The rotor of a servo motor is a steel core with magnets glued round it. This plate closes the core's rear end and gives a place to correct the balance.
- Shaft seat 20.04 across; it ends 6 behind the core.
- The magnets' outside is 44 across. A glass bandage with that bore is wound over them and runs 2.5 onto the plate.
- The plate lies right behind the ends of magnets of alternating polarity and must not bridge their flux.
- It passes through a 46 bore at assembly.
- 6000 rpm; balancing is done by adding small weights, at any angle.
- Quantity: 3,000 a year.

A steel plate would short the flux between neighbouring magnets, so it is 6061-T6 aluminium, turned from bar and drilled.

The bore is 20, which makes it 0.04 tight on the shaft, and no screws are needed. The rim is 44, level with the magnets, so the bandage runs straight on from them. At 5 thick the plate offers twice the width that the bandage covers and still stays on its seat.

Twelve 3 mm through holes on a radius of 17 take the weights, one every 30°. A hole filled with steel adds 0.28 g, or 4.7 g·mm. The holes leave 3.5 mm to the rim and 5.5 mm to the bore, so the press fit stays sound. Chamfers of 0.5 on the bore start it on the shaft.

CAD program (FreeCAD, mm):

```python
"""Balance plate."""

import FreeCAD as App
import Part
from FreeCAD import Vector

poles = 6
core_d = 37
core_bore = 20
magnet_t = 3.5
rotor_d = core_d + 2 * magnet_t
plate_t = 5
trim_d, trim_r = 3, 17


def circles(shape, radius):
    """The circular edges of a given radius."""
    return [e for e in shape.Edges if isinstance(e.Curve, Part.Circle) and abs(e.Curve.Radius - radius) < 1e-6]


plate = Part.makeCylinder(rotor_d / 2, plate_t).cut(Part.makeCylinder(core_bore / 2, plate_t))
plate = plate.makeChamfer(0.5, circles(plate, core_bore / 2))
plate = plate.makeChamfer(0.3, circles(plate, rotor_d / 2))

# Holes for balancing weights
trim_hole = Part.makeCylinder(trim_d / 2, plate_t + 2, Vector(trim_r, 0, -1))
plate = plate.cut([trim_hole.rotated(Vector(0, 0, 0), Vector(0, 0, 1), k * 360 / (2 * poles)) for k in range(2 * poles)])

result = plate
Part.show(result)
```
